This part closes the open foot of a pipette's handle and holds its nose cone rigidly. Heights are from the foot.

- Handle inside: egg-shaped, two rounds with centres 11 mm apart. Radii 10.5 and 7.6 mm at 0; a step at 10.2 mm; above it 9.7 and 7.2 mm, narrowing 0.5° a side. Each flank has a slot, 7.5 mm wide, from 17.6 to 20 mm.
- Cone, on the larger round's axis: flange face at 8 mm, M12 x 1.25 thread to 18 mm, 10.2 mm pilot to 24 mm. A 7 mm rod moves above it.
- Ejector, 14 mm behind: a 4.6 mm rod passes through, its 6 mm spring stands at 10.2 mm, and its 8.6 mm wide bar must stop at 40 mm.
- On one flank, from 25.5 mm up, the handle has a flat, 8 mm wide and 8.8 mm from the axis, and on it a 1.4 mm wide keel that reaches to 6.1 mm from the axis. Behind the keel hooks a window's 3 mm wide catch, which reaches to 4.5 mm from the axis, from 28 mm up.
- Loads: 30 N up, 30 N down. Steam at 121 °C. 20,000 a year.

Pushing up is the easy case: a 2.2 mm floor bears on the handle's step. Rigidity and the downward pull shape the rest.

Four webs, 1.6 mm thick at the floor, rise from it to 40 mm. Their edges follow the handle's taper but are 0.05 mm a side larger, so they bed in over some 30 mm and the cone can't rock. Two of them, 4 mm either side of the middle, also stop the ejector's bar.

Two spring arms carry square barbs that catch 0.6 mm on the slots' lower edges. If the press fit slackens, 30 N on about 7 mm² is 4.3 MPa. Notches in the floor let the mould form the barbs without slides.

The boss has 11.25 mm of thread, then a 10.4 mm bore for the pilot. Its wall is only about 1.5 mm at the thread, so I use PP-GF30. An opening in one side, from 24.5 mm up, clears the flank's keel and catch.

CAD program (CadQuery, mm):

```python
"""Carrier. A floor with the cone's thread, and tall webs that are pressed into the handle and stop the pusher.
Two barbs show in the handle's slots; their square catches take the thumb's push when the pusher lands.
Here z = 0 is the floor's underside, 8 mm above the handle's foot."""

from math import asin, cos, radians, sin, tan
import cadquery as cq

DRAFT = 0.5
LEAN = tan(radians(DRAFT))
PLAY = 0.2  # a side, between mouldings that slide
FIT = 0.1  # a side, between mouldings that sit
TIGHT = 0.05  # a side, by which a rib that beds in is larger than its seat
SNAP_ROOM = 0.15  # past a barb's catch, when its piece is pushed home
ACROSS = 15  # more than half the handle's width
BACK_X = 11
SLOT_Z, SLOT_W, SLOT_H = 18.8, 7.5, 2.4
MOUTH, ROOM = (10.5, 7.6), (9.7, 7.2)  # front and back radii inside
SEAT_Z = 10.2
BACKING_Z = 25.5
TABS = ((-1, 3), (1, 2.4))  # end and width of the window's catches: the first is the lower one, which this part must clear
CARRIER_Z, BOSS_D, WEB_Z, WEB_T, WEB_X, WEB_Y = 8, 15.2, 40, 1.6, 5.2, 4
ARM_R, ARM_T, ARM_ARC, BARB, NOTCH_Y = 9.6, 0.9, 32, 0.65, 9
CONE_THREAD = 12
CONE_PITCH = 1.25
CONE_THREAD_L = 10
PILOT_D = 10.2
CATCH_Z, BOSS_THREAD_L = SLOT_Z - SLOT_H / 2 - CARRIER_Z, CONE_THREAD_L + CONE_PITCH
PUSH_X = 14
PUSH_D = 4.6


def egg(front_r, back_r, back_x=BACK_X):
    """Two circles on the x axis, joined by their tangents."""
    a, way = asin((front_r - back_r) / back_x), back_x / abs(back_x)
    p, q = (front_r * sin(a), front_r * cos(a)), (back_x + back_r * sin(a), back_r * cos(a))
    return (
        cq.Workplane("XY")
        .moveTo(*p)
        .threePointArc((-way * front_r, 0), (p[0], -p[1]))
        .lineTo(q[0], -q[1])
        .threePointArc((back_x + way * back_r, 0), q)
        .close()
    )


floor, height, arm_top = SEAT_Z - CARRIER_Z, WEB_Z - CARRIER_Z, CATCH_Z + SLOT_H - 2 * PLAY
bore, catch_z = PILOT_D / 2 + FIT, CATCH_Z + SNAP_ROOM

webs = (
    cq.Workplane("XY", origin=(0, 0, floor))
    .rarray(1, 2 * WEB_Y, 1, 2)
    .rect(3 * ACROSS, WEB_T)
    .extrude(height - floor, taper=DRAFT)
)
cross_webs = (
    cq.Workplane("XY", origin=(0, 0, floor))
    .rarray(2 * WEB_X, 1, 2, 1)
    .rect(WEB_T, 3 * ACROSS)
    .extrude(height - floor, taper=DRAFT)
)
room = (
    egg(*(r + TIGHT for r in ROOM))
    .extrude(height - floor, taper=DRAFT)
    .edges(">Z")
    .chamfer(0.5)
    .translate((0, 0, floor))
)

notches = (  # the mould's way to the barbs
    cq.Workplane("XY")
    .rarray(1, 2 * NOTCH_Y + SLOT_H, 1, 2)
    .rect(SLOT_W, SLOT_H)
    .extrude(floor)
)
plate = egg(*(r - SEAT_Z * LEAN - FIT for r in MOUTH)).extrude(floor).cut(notches)
boss = cq.Workplane("XY").circle(BOSS_D / 2).extrude(height, taper=DRAFT)
tab_room = (  # room for the handle's keel and the window's catch behind it
    cq.Workplane("XY", origin=(0, -BOSS_D / 2, BACKING_Z - CARRIER_Z - 1))
    .rect(TABS[0][1] + 2, BOSS_D)
    .extrude(height, taper=-DRAFT)
)
carrier = webs.union(cross_webs).intersect(room).union(plate).union(boss).cut(tab_room)

arm = (
    cq.Workplane("XZ")
    .polyline([
        (BOSS_D / 2 - 1, 0), (ARM_R - FIT, 0), (ARM_R, catch_z), (ARM_R + BARB, catch_z), (ARM_R + BARB, CATCH_Z + 0.6),
        (ARM_R - FIT, arm_top), (ARM_R - ARM_T + FIT, arm_top), (ARM_R - ARM_T - FIT, floor), (BOSS_D / 2 - 1, floor),
    ])
    .close()
    .revolve(ARM_ARC, (0, 0), (0, 1))
)
for side in (90, 270):
    carrier = carrier.union(arm.rotate((0, 0, 0), (0, 0, 1), side - ARM_ARC / 2))

thread_bore = (
    cq.Workplane("XZ")
    .polyline([
        (0, 0), (CONE_THREAD / 2, 0), (CONE_THREAD / 2, BOSS_THREAD_L), (bore, BOSS_THREAD_L),
        (bore + height * LEAN, height), (0, height),
    ])
    .close()
    .revolve(360, (0, 0), (0, 1))
)
push_hole = cq.Workplane("XY").center(PUSH_X, 0).circle(PUSH_D / 2 + PLAY).extrude(floor)

result = carrier.cut(thread_bore).cut(push_hole)
```
